The sliding lid of a sample heater gets warm where vials at up to 150 °C stand 2.6 mm below it, and a cover there must keep hands off the metal and end the lid's opening stroke; 150 are needed a year. From the middle of the vials, with y to the back, the lid is aluminium sheet, 84 mm wide and 2 mm thick, runs from y −29 to 121 and can be tapped through; a pin with a foot 13 mm across stands on it at y −22, and the heater is open below the lid from y −25 to 29.5. Round it lies a fixed frame with an opening 78.6 mm wide, whose rear bar begins at y 111 and which the lid must meet after 83 mm, and a moving bar passes 25 mm above the lid.

The stroke fixes the rear edge: 111 less 83 mm puts it at y 28. From there the plate runs forward to y −22 and is 68 mm wide, which covers most of the lid over the vials and leaves 5.3 mm to the frame on each side. It doesn't cover most of the warm metal. Aluminium carries the heat back: at 138 W/m K, and with about 10 W/m² K lost from its top, the lid still has some 85% of its rise over the room at the rear bar. So the 83 mm that lie bare between plate and bar get nearly as warm as the part over the vials. A longer plate would cut the stroke short, so the heater must carry a hot-surface sign before it is used, on its front just below the lid: the frame's rear bar lies under the machine's beam, where a sign would hardly be seen. I ask it of the designer of the heater's housing, as a self-adhesive triangle with sides of 50 mm, for which that front has room. It warns of the bare metal but doesn't cover it.

I take acetal because it conducts heat poorly and meets the frame more quietly than metal would. It shouldn't stay much above 100 °C, so the lid's temperature has to be measured with the heater at 150 °C. A thickness of 6 mm keeps the fingers well off the metal, gives a tall edge to strike the bar, and stays far below the part that passes above.

The outline is flat, so it is laser-cut. A notch 15 mm wide goes round the pin's foot with 1 mm of room. Four M2 × 8 countersunk screws end flush with the lid's underside, because anything longer would stand out towards the vials.

The model, in build123d:

```python
"""Lid plate. It keeps the hand off the lid over the vials, and its rear edge ends the lid's opening stroke.

x and y start at the middle of the vials; z starts at the underside of the heater's base, so the plate lies on the lid's top at z 132.6.
head(), guide() and the sizes and screws that only they use belong to other parts of the machine; the plate needs none of them.
"""

import math
from typing import NamedTuple
from build123d import *

X, Y, Z = Vector(1, 0, 0), Vector(0, 1, 0), Vector(0, 0, 1)
CUT = Mode.SUBTRACT


def frame(origin, x=X, z=Z):
    return Location(Plane(origin, x_dir=x, z_dir=z))


def facing(origin, z):
    return Location(Plane(origin, z_dir=z))


def about(middle, size):
    return middle - size / 2, middle + size / 2


def grid(us, vs):
    return [(u, v) for u in us for v in vs]


def both(size):
    return -size, size


PITCH = {2: 0.4, 2.5: 0.45, 3: 0.5, 4: 0.7, 5: 0.8, 6: 1}
CLEARANCE = {2: 2.4, 2.5: 2.9, 2.9: 3.3, 3: 3.4, 4: 4.5, 5: 5.5}
COUNTERBORE = {2: 4.4, 2.5: 5, 2.9: 6.5, 3: 6.2, 4: 8, 5: 9.5}
CLINCH_HOLE = {3: 4.2, 4: 5.4}
STANDARD = {"Cap screw": "ISO4762 M", "Button screw": "ISO7380 M", "Countersunk screw": "ISO10642 M", "Set screw": "ISO4026 M", "Tapping screw": "TAPPING "}
CAP, BUTTON, SUNK, SET, TAPPING = STANDARD
PULLEY_MIDDLE = 11.5
BLOCK_T = 12
BLOCK_NOSE = 21
PULLEY_GAP = 1
BELT_BEHIND = -BLOCK_T - PULLEY_GAP - PULLEY_MIDDLE  # the long belt's plane on Y and Z
CLAMP_FACE = 7.5
RAIL_12 = dict(w=12, h=8, pitch=25, screw=3, head=6, sink=4.5, top=13, block_w=27, block_l=34.7, along=15, across=20, deep=3.5)
RAIL_7 = dict(w=7, h=4.8, pitch=15, screw=2, head=4.2, sink=2.3, top=8, block_w=17, block_l=22.5, along=8, across=12, deep=2.5)
Z_STRAP, Z_STRAP_HOLES = (10, 28, 4.5), both(11)
TRAVEL = {"X": (-260, 475), "Y": (-253, 2), "Z": (-330, 70), "plunger": (0, 64)}
SPINE_Y = (-36, 43)
SPINE_BACK = 3
Z_GEAR = frame((4, SPINE_Y[1] - SPINE_BACK - BLOCK_NOSE, 512), -Y, X)
Z_BELT = Z_GEAR.position.X + BELT_BEHIND
Z_BAND_X = 39.5
Z_BAND_BACK = SPINE_Y[1] - SPINE_BACK
Z_BAND_FIXED = 285
HEAD_Z = 110
SLIDE_X = (-13, 32)
SLIDE_Y = (15, 23)
EAR_Z = about(309, Z_STRAP[0])
CORD_Y = 16.5
CORD_CLIPS = [frame((x, CORD_Y, z), Y, X) for x, z in ((-SLIDE_X[0], 74), (-SLIDE_X[0], 125), (-SLIDE_X[0], 176), (SLIDE_X[1], 226), (SLIDE_X[1], 270))]  # on the slide's right edge
Z_CLAMP_AT = frame((Z_BELT, Z_GEAR.position.Y, 262), -Z, X)
TOOL_Z = (47, 64)
TOOL_PINS = [(x, -5) for x in both(15)]
ROD_X = 8.5
ROD_Y = 10.5
CLIP_T = 0.6
GUIDE_TRAVEL = 38
SEAT_Z = (110, 146)
SPRING_Z = (TOOL_Z[1] + CLIP_T, 138)
PLUNGER_TOP = 161
LEAD_X = 17
PLUNGER_RAIL_AT, PLUNGER_RAIL_L, PLUNGER_BLOCK = frame((0, SLIDE_Y[0], 198), Z, -Y), 96, -33
LEAD_BRACKET_Z = (260, 268)
LID_Z = (130.6, 132.6)
LID_PIN_Y = -22
LID_PLATE_W, LID_PLATE_Y, LID_PLATE_T = 68, (-22, 28), 6


def outline(points):
    """A face through corners (u, v), or (u, v, radius) where they are rounded."""
    corners = []
    for before, here, after in zip(points[-1:] + points[:-1], points, points[1:] + points[:1]):
        p, radius = Vector(*here[:2]), here[2] if len(here) > 2 else 0
        back, on = (Vector(*before[:2]) - p).normalized(), (Vector(*after[:2]) - p).normalized()
        half = math.radians(back.get_angle(on)) / 2
        reach, rise = radius / math.tan(half), radius / math.sin(half) - radius
        corners.append((p + back * reach, p + (back + on).normalized() * rise, p + on * reach) if radius else (p, None, p))
    edges = []
    for (start, middle, end), following in zip(corners, corners[1:] + corners[:1]):
        if middle is not None:
            edges.append(Edge.make_three_point_arc(start, middle, end))
        if (following[0] - end).length > 1e-6:
            edges.append(Edge.make_line(end, following[0]))
    return Face(Wire(edges))


def oblong(u, v, r=0):
    return [(u[0], v[0], r), (u[1], v[0], r), (u[1], v[1], r), (u[0], v[1], r)]


def prism(along, points, reach, mode=Mode.ADD):
    """Extrudes an outline along X (corners in y, z), Y (x, z) or Z (x, y) from one coordinate to another."""
    plane = Plane.YZ if along == X else Plane.XZ if along == Y else Plane.XY
    extrude((plane * outline(points)).moved(Location(along * reach[0])), amount=reach[1] - reach[0], dir=along, mode=mode)


def slab(x, y, z, r=0, along=Z, mode=Mode.ADD):
    """A box between three pairs of coordinates; its edges that run along one axis may be rounded."""
    u, v, reach = (y, z, x) if along == X else (x, z, y) if along == Y else (x, y, z)
    prism(along, oblong(u, v, r), reach, mode)


def turn(profile, places=((0, 0, 0),), way=Z, mode=Mode.ADD):
    """Revolves an outline of (radius, height) about the given way, at each place."""
    solid = Solid.revolve(Plane.XZ * outline(profile), 360, Axis.Z)
    add([solid.moved(facing(place, way)) for place in places], mode=mode)


def drill(places, way, d, depth, lead_in=0.0):
    r = d / 2
    mouth = [(r + lead_in, 0), (r, lead_in)] if lead_in else [(r, 0)]
    turn([(0, 0), *mouth, (r, depth), (0, depth)], places, way, CUT)


def tap(places, way, d, depth, pitch=None):
    """A blind tapped hole: the thread, and the drilled core beyond it."""
    pitch = pitch or PITCH[d]
    core, end = round(d - pitch, 1) / 2, depth + 1.6 * pitch
    turn([(0, 0), (d / 2, 0), (d / 2, depth), (core, depth), (core, end), (0, end + 0.36 * core)], places, way, CUT)


class Screws(NamedTuple):
    """A pattern of like screws: where their heads bear, the way they are driven, and how much they clamp before the thread starts."""

    kind: str
    d: float
    length: float
    places: list
    way: Vector
    grip: float

    def at(self, depth):
        return [Vector(place) + self.way * depth for place in self.places]

    def moved(self, location):
        return self._replace(places=[(location * Pos(place)).position for place in self.places], way=turned_by(location, self.way))

    def clear(self, sunk=0.0, depth=None):
        """Cuts the clearance holes, with their countersinks, or with counterbores so deep."""
        r, depth = CLEARANCE[self.d] / 2, depth or self.grip
        if self.kind == SUNK:
            head = [(0, 0), (1.13 * self.d, 0), (r, 1.13 * self.d - r)]
        elif sunk:
            head = [(0, -sunk), (COUNTERBORE[self.d] / 2, -sunk), (COUNTERBORE[self.d] / 2, 0), (r, 0)]
        else:
            head = [(0, 0), (r, 0)]
        turn([*head, (r, depth), (0, depth)], self.places, self.way, CUT)

    def tap(self, through=0.0):
        """Cuts the threads: blind, or through a wall so thick."""
        if through:
            drill(self.at(self.grip), self.way, self.d, through)
        else:
            tap(self.at(self.grip), self.way, self.d, self.length - self.grip + 1.5 * PITCH[self.d])

    def clinch(self, t):
        drill(self.at(self.grip), self.way, CLINCH_HOLE[self.d], t)

    def threads(self, depth):
        """These threads as a bought part lists them."""
        return [thread(self.d, PITCH[self.d], a, b) for a, b in zip(self.at(self.grip), self.at(self.grip + depth))]


def turned_by(location, way):
    return (location * Pos(way)).position - location.position


def listed(vector):
    return [round(v, 4) for v in Vector(vector)]


def thread(d, pitch, start, end, male=False):
    return {"male": male, "d": d, "pitch": pitch, "from": listed(start), "to": listed(end)}


def rail_holes(rail, length):
    count = int((length - 0.8 * rail["w"]) // rail["pitch"]) + 1
    return [rail["pitch"] * (k - (count - 1) / 2) for k in range(count)]


def rail_screws(rail, length):
    grip = rail["h"] - rail["sink"]
    return Screws(CAP, rail["screw"], 8 if rail is RAIL_12 else 6, [(x, 0, grip) for x in rail_holes(rail, length)], -Z, grip)


def block_screws(rail, blocks, length):
    grip = length - rail["deep"] + 0.5
    holes = [(block + x, y) for block in blocks for x, y in grid(about(0, rail["along"]), about(0, rail["across"]))]
    return Screws(CAP, rail["screw"], length, [(x, y, rail["top"] + grip) for x, y in holes], -Z, grip)


def z_strap_screws(kind, length, wall):
    return Screws(kind, 3, length, [(0, y, -wall) for y in Z_STRAP_HOLES], Z, wall)


CLAMP_SCREWS = Screws(CAP, 3, 12, [(x, 0, -0.2) for x in both(5.5)], Z, CLAMP_FACE + 0.2)
Z_BAND_STRAPS = frame((Z_BAND_X, Z_BAND_BACK, Z_BAND_FIXED), Z, -Y), frame((Z_BAND_X, SLIDE_Y[0], sum(EAR_Z) / 2), Z, -Y)  # on the spine, and on the slide
Z_STRAP_SCREWS = [z_strap_screws(*screw).moved(place) for screw, place in zip(((SUNK, 8, SPINE_BACK), (CAP, 12, SLIDE_Y[1] - SLIDE_Y[0])), Z_BAND_STRAPS)]
CORD_CLIP_SCREW = Screws(CAP, 2, 6, [(3.5, 0, 2.4)], -Z, 2.4)
TOOL_SCREWS, SEAT_SCREWS = (Screws(CAP, 3, 12, [(x, SLIDE_Y[1] - 3.5, z) for x in both(3.7)], -Y, 4.5) for z in (sum(TOOL_Z) / 2, SEAT_Z[1] - 3.5))
ROD_SCREWS = Screws(SUNK, 2, 8, [(x, ROD_Y, 0) for x in both(ROD_X)], Z, 3)
PLUNGER_BLOCK_SCREWS = block_screws(RAIL_7, [PLUNGER_BLOCK], 12).moved(PLUNGER_RAIL_AT)
LID_PLATE_SCREWS = Screws(SUNK, 2, 8, [(x, y, LID_Z[1] + LID_PLATE_T) for x, y in grid(both(26), (-16, 14))], -Z, LID_PLATE_T)


def rod_places(z):
    return [(x, ROD_Y, z) for x in both(ROD_X)]


def guide(bench, piece, rail, length, blocks, body, way=Z, travel=45):
    """A rail with its blocks, screwed down in every hole; the blocks are pushed along to clear the holes under them."""
    block, screws = "Guide block" if rail is RAIL_12 else "Plunger guide block", rail_screws(rail, length)
    names = bench.step([bench.copy(piece), *(bench.copy(block, Pos(x, 0, 0), body) for x in blocks)], way, travel)
    covered = [p for p in screws.places if any(abs(p[0] - x) < (rail["block_l"] + rail["head"]) / 2 for x in blocks)]
    bench.screw(screws._replace(places=[p for p in screws.places if p not in covered]))
    bench.screw(screws._replace(places=covered))
    bench.steps[-1]["aside"] = dict.fromkeys(names[1:], listed(turned_by(bench.origin, X * math.copysign(3 * rail["block_l"], -blocks[0]))))


def head(tower):
    """Slide and needle guide; the plunger's motor and the syringe tool follow once the slide is on its blocks."""
    unit = tower.aside("head", Pos(0, 0, HEAD_Z), "slide")
    unit.put("Z slide")
    unit.clamp = unit.put("Belt clamp", Z_CLAMP_AT, -X)
    unit.screw(CLAMP_SCREWS.moved(Z_CLAMP_AT))
    unit.put("Z band strap", Z_BAND_STRAPS[1], -Y)
    unit.screw(Z_STRAP_SCREWS[1])
    for place in CORD_CLIPS:
        unit.at(place).put("Cord clip", travel=10)
        unit.screw(CORD_CLIP_SCREW.moved(place))
    base = unit.aside("tool base")
    base.put_all("Flag pin", [Pos(x, y, TOOL_Z[0]) for x, y in TOOL_PINS], join=(base.put("Tool base"), "press"))
    base.put_all("Guide rod", [Pos(p) for p in rod_places(0)], -Z, 70, "needle guide")
    base.put_all("E-clip", [frame(p, -Y) for p in rod_places(TOOL_Z[1])], Y, 10, "needle guide")
    foot = base.aside("needle guide", body="needle guide")
    foot.put("Vial magnet", way=-Z, join=(foot.put("Needle guide"), "glue"))
    base.bring(foot, -Z)
    base.screw(ROD_SCREWS, "needle guide")
    unit.bring(base, -Y)
    unit.screw(TOOL_SCREWS)
    unit.put_all("Guide spring", [Pos(p) for p in rod_places(SPRING_Z[0])], travel=240)
    unit.put("Spring seat", travel=200)
    unit.screw(SEAT_SCREWS)
    guide(unit.at(PLUNGER_RAIL_AT), "Plunger rail", RAIL_7, PLUNGER_RAIL_L, [PLUNGER_BLOCK], "plunger")
    unit.put("Plunger carriage", way=-Y, body="plunger")
    unit.screw(PLUNGER_BLOCK_SCREWS, "plunger")
    unit.joint("plunger", "slide", "slide", (0, 0, PLUNGER_TOP), range=TRAVEL["plunger"])
    unit.joint("needle guide", "slide", "slide", (0, ROD_Y, TOOL_Z[0]), range=(0, GUIDE_TRAVEL), holds_by="load")
    unit.joint("plunger motor", "hinge", "slide", (LEAD_X, 0, LEAD_BRACKET_Z[1]))
    return unit


with BuildPart() as plate:
    slab(about(0, LID_PLATE_W), LID_PLATE_Y, (LID_Z[1], LID_Z[1] + LID_PLATE_T), 3)
    slab(both(7.5), (LID_PIN_Y - 15, LID_PIN_Y + 7.5), (LID_Z[1], LID_Z[1] + LID_PLATE_T), 7, mode=CUT)
    LID_PLATE_SCREWS.clear()

result = plate.part
```
